When a child pushes this toy car against a wall, the front bumper takes 50 N at its middle and passes it to the two side walls. The walls are 2 mm thick and 43 mm apart between their mid-planes; each has a notch for a 2 mm sheet, open to the front, and the bumper must overlap the wood behind the notch by 2.5 mm from its own inner edge. It slides on from the front by hand, without glue, has to keep the walls from spreading, and may reach 20 mm ahead of that edge; 20,000 a year.

The bumper is a beam on two supports, lying flat, so that its depth and not its thickness takes the push. I cut it by laser from 2 mm plywood.

Two slots in the inner edge, 2.5 mm deep and 1.92 mm wide, cross with the wall notches. They pinch the walls and stop them from moving apart. Their mouths flare by 0.3 mm a side, which helps a child to start both at once.

The strip is 16 mm deep, with a recess of 6.5 x 25 mm in the inner edge, which leaves 9.5 mm in the middle. There 50 N over 43 mm gives 50 x 43 / 4 / 30 = 18 MPa, which plywood carries. Each slot's bottom presses on the wall with 25 N over 2 x 2 mm, or 6 MPa.

The front edge bows by 5 mm, and the ends are rounded to 5 mm so that no corner meets a hand.

CAD program (build123d, mm):

```python
"""Front bumper."""

from build123d import *

PLY = 2
PINCH = 0.08  # slots are this much narrower than the sheet, set on a test comb from each batch; the wood holds without glue
SLOT = PLY - PINCH
FLARE, FLARE_L = 0.3, 0.6  # lead-in at the mouths of the cross laps
INNER = 20.5  # half the room between the side plates
OUTER = INNER + PLY
FRONT_BUMPER_DEPTH = 16
FRONT_BUMPER_BOW = 5
BUMPER_TIP, BUMPER_END_R = 28.5, 5  # half the length, radius of the ends
BUMPER_LAP = 2.5  # depth of the slots that tie the side plates together
BUMPER_RECESS = (6.5, 25)


def open_slot(depth):
    """A slot that runs in along +x from its flared mouth."""
    wall = [(0, SLOT / 2 + FLARE), (FLARE_L, SLOT / 2), (depth, SLOT / 2)]
    with BuildSketch() as slot:
        Polygon(*[(x, -y) for x, y in wall], *reversed(wall), align=None)
    return slot.sketch


def bumper_outline(depth, bow):
    """A bowed strip with round ends, and two slots that tie the side plates together."""
    with BuildSketch() as outline:
        with BuildLine():
            Polyline((depth - bow, BUMPER_TIP), (0, BUMPER_TIP), (0, -BUMPER_TIP), (depth - bow, -BUMPER_TIP))
            ThreePointArc((depth - bow, -BUMPER_TIP), (depth, 0), (depth - bow, BUMPER_TIP))
        make_face()
        fillet(outline.vertices(), BUMPER_END_R)
        with GridLocations(0, INNER + OUTER, 1, 2):
            add(open_slot(BUMPER_LAP), mode=Mode.SUBTRACT)
    return outline.sketch


with BuildPart() as bumper:
    with BuildSketch():
        add(bumper_outline(FRONT_BUMPER_DEPTH, FRONT_BUMPER_BOW))
        Rectangle(*BUMPER_RECESS, align=(Align.MIN, Align.CENTER), mode=Mode.SUBTRACT)
    extrude(amount=PLY)

result = bumper.part
```
